A drone's rear leg has to fold 88° inboard under its arm by hand, and lock when down. We need 40,000 a year.

Datum: centre of the underside of the base that it hangs from, x outboard, z up. The floor is at z = -55.8. The pivot is a 2 x 8 mm coiled spring pin along y, at x = -7.65, z = -2.7, in two ears with 4.2 mm between them. The ears are 2.4 mm in radius at the pin and 2.1 mm thick.

The base is 1.8 mm thick. It has a window for a catch, 4.6 mm wide, from x = 2.3 to 5.7 at the top face; its outboard edge slopes back to x = 6.5 at the underside. There is free space above.

In a hard landing the foot takes 17 N upward and 10 N in any horizontal direction. It lands on grass, gravel and wet ground.

The ground should hold this leg open, so its foot stands about 5 mm outboard of the pin. An upward load then presses the leg's top against the base.

An inward push of 10 N works against that. On a 53 mm lever it pulls about 40 N at a catch 13 mm from the pin. The catch is a strip of the outboard wall, 4 mm wide and 1.35 mm thick, freed by a slot on either side. Its 0.8 mm barb rests on top of the base. Over 14 mm of length, bending it 0.8 mm strains the root by about 0.8%, which suits unfilled PA6; a glass-filled grade would be more brittle.

The shank is moulded hollow with 1 mm walls, open at the top, and tapers from 9.6 x 8.6 mm to 6.2 x 6 mm. Slides form the pin hole and the catch. The hole is 1.95 mm, so the spring pin grips and its friction keeps the leg folded.

The model, in FreeCAD:

```python
"""Rear leg. Its top stands against the base, outboard of the pin, so that the ground presses it open.

Drawn along its own axis: the origin lies 0.5 mm outboard of the brief's datum, and z runs up the leg, which leans 3 degrees, foot inboard.
"""

import math
import FreeCAD as App
import Part
from FreeCAD import Vector

SHUT_OFF = 3.5                      # where a mould's halves shut on each other
LEG_WALL = 1
FOOT_T = 1.8
REAR_LEG = dict(x=0.5, lean=-3, length=55.8, flare=[(-1, 11.4, 8.8, 12.2), (2.5, 9, 6.8, 10.6), (6, 6.2, 5.4, 9.3), (10, 4.8, 4.8, 8.6)], foot=(3.1, 6))
KNEE = (-8, 0, -3.1)
KNEE_R = 2.4
KNEE_W = 4
PIN_HOLE = 1.95
CLICK_X = 5
CLICK_T = 1.35
CLICK_W = 4
CLICK_ROOT = -12
CLICK_Z = 2.15
CLICK_BARB = 0.8


def tan(angle):
    return math.tan(math.radians(angle))


def rectangle(xs, ys, z):
    """A rectangle at height z."""
    (x0, x1), (y0, y1) = xs, ys
    return Part.makePolygon([Vector(x0, y0, z), Vector(x1, y0, z), Vector(x1, y1, z), Vector(x0, y1, z), Vector(x0, y0, z)])


def rounded(xs, ys, z, radius):
    """A rectangle with round corners at height z."""
    (x0, x1), (y0, y1) = xs, ys
    corners = [(x1 - radius, y0 + radius, 270), (x1 - radius, y1 - radius, 0), (x0 + radius, y1 - radius, 90), (x0 + radius, y0 + radius, 180)]
    arcs = [Part.makeCircle(radius, Vector(x, y, z), Vector(0, 0, 1), start, start + 90) for x, y, start in corners]
    edges = []
    for previous, arc in zip(arcs[-1:] + arcs[:-1], arcs):
        edges += [Part.makeLine(previous.Vertexes[-1].Point, arc.Vertexes[0].Point), arc]
    return Part.Wire(edges)


def block(xs, ys, z0, z1, draft):
    """A rib, pad or pocket of that size at z0, that narrows toward z1."""
    (x0, x1), (y0, y1), d = xs, ys, abs(z1 - z0) * tan(draft)
    ends = [rectangle((x0, x1), (y0, y1), z0), rectangle((x0 + d, x1 - d), (y0 + d, y1 - d), z1)]
    return Part.makeLoft(ends, True, True)


def plate(points, width):
    """A profile of (x, z) points, extruded to that width about the XZ plane."""
    corners = [Vector(x, -width / 2, z) for x, z in points]
    return Part.Face(Part.makePolygon(corners + corners[:1])).extrude(Vector(0, width, 0))


def both(size):
    return -size / 2, size / 2


def slab(place, z0, z1, size=300):
    """All between two heights of a tilted frame."""
    return Part.makeBox(size, size, z1 - z0, Vector(-size / 2, -size / 2, z0)).transformed(place.toMatrix())


def support_axis(support):
    return App.Placement(Vector(support["x"], 0, -FOOT_T), App.Rotation(Vector(0, 1, 0), -support["lean"]))


def leg_section(depth, inboard, outboard, width, wall=0):
    return rounded((wall - inboard, outboard - wall), both(width - 2 * wall), -depth, 0.45 * width - wall)


def leg_hollow(size, wall=LEG_WALL):
    """The core of a leg."""
    length, (half, width), last = size["length"], size["foot"], size["flare"][-1]

    def along(depth):
        return [a + (b - a) * (depth - last[0]) / (length - last[0]) for a, b in zip(last[1:], (half, half, width))]

    # it opens out under the flare
    outboard = size["flare"][1][2]
    rows = [
        (-12, along(-12)[0], outboard, along(-12)[2]),
        (-1.5, along(-1.5)[0], outboard - 0.3, along(-1.5)[2]),
        (7, *along(7)),
        (length - 1.5 - wall, *along(length - 1.5 - wall)),
    ]
    return Part.makeLoft([leg_section(*row, wall) for row in rows], True, True)


def shank(size):
    """A tapered leg down its own axis."""
    length, (half, width) = size["length"], size["foot"]
    leg = Part.makeLoft([leg_section(*size["flare"][-1]), leg_section(length, half, half, width)], True, True)
    leg = leg.makeFillet(2.3, [e for e in leg.Edges if e.CenterOfMass.z < 0.01 - length])
    flare = Part.makeLoft([leg_section(*row) for row in size["flare"]], True, False, False, 8)
    return leg.fuse(flare).removeSplitter()


def knee_room():
    """Where the ears of the leg's base lie."""
    return block((-20, KNEE[0] + KNEE_R + 0.25), both(20), KNEE[2] - KNEE_R - 0.5, 6, draft=-SHUT_OFF)


def click_slot():
    return block((0, 9), both(CLICK_W + 2), CLICK_ROOT, 6, draft=-0.5)


def click_width():
    """The latch's drafted width, down to the end of the rib under its root."""
    return block((0, 16), both(CLICK_W + 0.5), CLICK_ROOT - 20, CLICK_Z + 3, draft=0.5)


def click():
    """The latch: a strip of the leg's outboard wall, whose barb lies on top of the base."""
    root, tip = CLICK_X - 0.25, CLICK_Z + 2.2
    strip = plate([(root - CLICK_T - 0.35, CLICK_ROOT - 20), (root - 0.75, CLICK_ROOT - 0.3), (root, CLICK_ROOT - 0.3), (CLICK_X, CLICK_Z), (CLICK_X + CLICK_BARB, CLICK_Z),
                   (CLICK_X + CLICK_BARB, CLICK_Z + 0.4), (CLICK_X - 0.4, tip), (CLICK_X - CLICK_T + 0.05, tip)], 2 * CLICK_W)
    return strip.common(click_width())


x, _, z = KNEE
part = shank(REAR_LEG)
part = part.cut([slab(support_axis(REAR_LEG).inverse(), -FOOT_T, 20), knee_room()])

knee = Part.makeCylinder(KNEE_R, KNEE_W, Vector(x, -KNEE_W / 2, z), Vector(0, 1, 0))
arm = plate([(x, z + KNEE_R), (x - KNEE_R * 0.7, z - KNEE_R * 0.7), (-4, -9.5), (-3, -9.5), (-3, z + KNEE_R)], KNEE_W)
part = part.fuse(knee.fuse(arm).removeSplitter()).removeSplitter()

pin_hole = Part.makeCylinder(PIN_HOLE / 2, 12, Vector(x, -6, z), Vector(0, 1, 0))
part = part.cut([leg_hollow(REAR_LEG), click_slot(), pin_hole])
part = part.fuse(click()).removeSplitter()

result = part
Part.show(result)
```
